Behind the tank of a spraying drone, the battery drops from above onto a plug-in socket. This piece carries both from the frame's rear beam.

Datum: the beam's rear face, at its middle and mid-height; y rearward, z up.
- Beam: 60 mm high. M6 screws come through it from inside at x = ±85, z = ±19.
- Battery: 190 wide, y = 11 to 161, z = –122 to 214; 15.3 kg, up to 4.05 g, at full thrust with the tank empty.
- Socket: 76 mm square, centred at y = 85 under the battery. Its 38 × 70 mm neck passes down. M4 screws at x = ±30, y = 57 and 113.
- Guide rails inside each side: M5 screws at y = 41.5, z = –94, –41 and 12.
- Latch plungers, M12 × 1, through each side at y = 82, z = –1, each in a threaded boss, 20 mm across, welded on outside.
- Open above; washed daily.
- 1,000 a year.

In a pull-up with the tank empty the battery weighs 15.3 × 9.81 × 4.05 = 608 N, 86 mm behind the beam. That is 52.3 N m, or about 1380 N shared by the two upper screws. Each side pulls on its tab 8 mm outboard of the nut's edge. Over a 24 mm width of 3 mm sheet that is 690 × 8 / (24 × 3² / 6) = 153 MPa, which 5052-H32 can carry, since it yields at about 193 MPa.

One blank of 3 mm 5052 is laser-cut and bent into a U, 194 mm wide inside, with the battery standing on its floor. At the front, each side turns in as a tab as high as the beam and bolts flat to it. The tabs are bent first, while the press can still reach them.

The sides are full height near the beam, where the moment is greatest and where rails and latches sit, and slope down toward the back to save weight. A 40 × 72 mm window lets the socket's neck through with 1 mm to spare all round.

The tabs have 8.7 mm holes for clinch nuts, since the screws come from inside the beam. The rail, latch and tab holes are drilled after bending, so that bend errors don't shift them.

The model, in CadQuery:

```python
"""Battery cradle. A U that hangs on the rear cross beam by two tabs.

Coordinates count from the aircraft's middle and the ground: the brief's datum lies at (0, 243, 586).
"""

import cadquery as cq

BEAM_Z = 586                # middle of the frame
CLEAR = {3: 3.4, 4: 4.5, 5: 5.5, 6: 6.6, 8: 9}
CLINCH_HOLE = {5: 6.4, 6: 8.7}
BEAM_H = 60
CROSS_Y = 228
CROSS_W = 30
FACE_BOLT_X, FACE_BOLT_Z = 85, 19       # the beam's screws that carry the cradle, from the beam's middle
LOCK_D = 12
BATTERY_Y = (254, 404)
BATTERY_Z = (464, 800)
CRADLE_T, CRADLE_W, CRADLE_LOCK = 3, 194, (325, 585)
GUIDE_Y = (272, 297)
GUIDE_SCREWS = (492, 545, 598)
SOCKET_Y = 328
SIDES = (1, -1)

BEAM_TOP, BEAM_LOW = BEAM_Z + BEAM_H / 2, BEAM_Z - BEAM_H / 2
FACE_BOLTS = [(s * FACE_BOLT_X, k * FACE_BOLT_Z) for s in SIDES for k in SIDES]

# Sheet bends: the inside radius is one thickness
BEND_IN, BEND_OUT = CRADLE_T, 2 * CRADLE_T

CRADLE_FRONT, CRADLE_BACK, CRADLE_LOW, CRADLE_HALF, CRADLE_TAB = CROSS_Y + CROSS_W / 2, BATTERY_Y[1], BATTERY_Z[0] - CRADLE_T, CRADLE_W / 2 + CRADLE_T, 73
CRADLE_INNER = CRADLE_HALF - CRADLE_T
CRADLE_SIDE = [(CRADLE_FRONT + 10, CRADLE_LOW), (CRADLE_BACK, CRADLE_LOW), (CRADLE_BACK, CRADLE_LOW + 40), (350, BEAM_TOP), (CRADLE_FRONT + 6, BEAM_TOP), (CRADLE_FRONT + 6, BEAM_LOW), (CRADLE_FRONT + 10, BEAM_LOW)]
SOCKET_SCREWS = [(s * 30, SOCKET_Y + k * 28) for s in SIDES for k in SIDES]
GUIDE_MID = sum(GUIDE_Y) / 2

# The U, trimmed to its side profile
cradle = (
    cq.Workplane("XZ", origin=(0, CRADLE_BACK, 0))
    .moveTo(-CRADLE_HALF, BEAM_TOP)
    .lineTo(-CRADLE_HALF, CRADLE_LOW + BEND_OUT)
    .tangentArcPoint((BEND_OUT, -BEND_OUT))
    .lineTo(CRADLE_HALF - BEND_OUT, CRADLE_LOW)
    .tangentArcPoint((BEND_OUT, BEND_OUT))
    .lineTo(CRADLE_HALF, BEAM_TOP)
    .lineTo(CRADLE_INNER, BEAM_TOP)
    .lineTo(CRADLE_INNER, BATTERY_Z[0] + BEND_IN)
    .tangentArcPoint((-BEND_IN, -BEND_IN))
    .lineTo(-CRADLE_INNER + BEND_IN, BATTERY_Z[0])
    .tangentArcPoint((-BEND_IN, BEND_IN))
    .lineTo(-CRADLE_INNER, BEAM_TOP)
    .close()
    .extrude(CRADLE_BACK - CRADLE_FRONT)
)
side = cq.Workplane("YZ").polyline(CRADLE_SIDE).close().extrude(CRADLE_HALF + 1, both=True)
cradle = cradle.intersect(side)

# The tabs that lie against the beam
tab = (
    cq.Workplane("XY", origin=(0, 0, BEAM_LOW))
    .moveTo(CRADLE_TAB, CRADLE_FRONT)
    .lineTo(CRADLE_HALF - BEND_OUT, CRADLE_FRONT)
    .tangentArcPoint((BEND_OUT, BEND_OUT))
    .lineTo(CRADLE_HALF, CRADLE_FRONT + 10)
    .lineTo(CRADLE_INNER, CRADLE_FRONT + 10)
    .lineTo(CRADLE_INNER, CRADLE_FRONT + CRADLE_T + BEND_IN)
    .tangentArcPoint((-BEND_IN, -BEND_IN))
    .lineTo(CRADLE_TAB, CRADLE_FRONT + CRADLE_T)
    .close()
    .extrude(BEAM_H)
)
cradle = cradle.union(tab).union(tab.mirror("YZ"))

# Window and socket screws in the floor
floor = cq.Workplane("XY", origin=(0, 0, CRADLE_LOW))
window = floor.center(0, SOCKET_Y).rect(40, 72).extrude(CRADLE_T).edges("|Z").fillet(4)
socket_holes = (
    cq.Workplane("XY", origin=(0, 0, CRADLE_LOW))
    .pushPoints(SOCKET_SCREWS)
    .circle(CLEAR[4] / 2)
    .extrude(CRADLE_T)
)

# Lock and guide screws through both sides
lock_holes = (
    cq.Workplane("YZ")
    .pushPoints([CRADLE_LOCK])
    .circle((LOCK_D + 0.3) / 2)
    .extrude(CRADLE_HALF + 1, both=True)
)
guide_holes = (
    cq.Workplane("YZ")
    .pushPoints([(GUIDE_MID, z) for z in GUIDE_SCREWS])
    .circle(CLEAR[5] / 2)
    .extrude(CRADLE_HALF + 1, both=True)
)

# Clinch nuts in the tabs
clinch_holes = (
    cq.Workplane("XZ", origin=(0, CRADLE_FRONT, BEAM_Z))
    .pushPoints(FACE_BOLTS)
    .circle(CLINCH_HOLE[6] / 2)
    .extrude(-CRADLE_T)
)

result = (
    cradle
    .cut(window)
    .cut(socket_holes)
    .cut(lock_holes)
    .cut(guide_holes)
    .cut(clinch_holes)
)
```
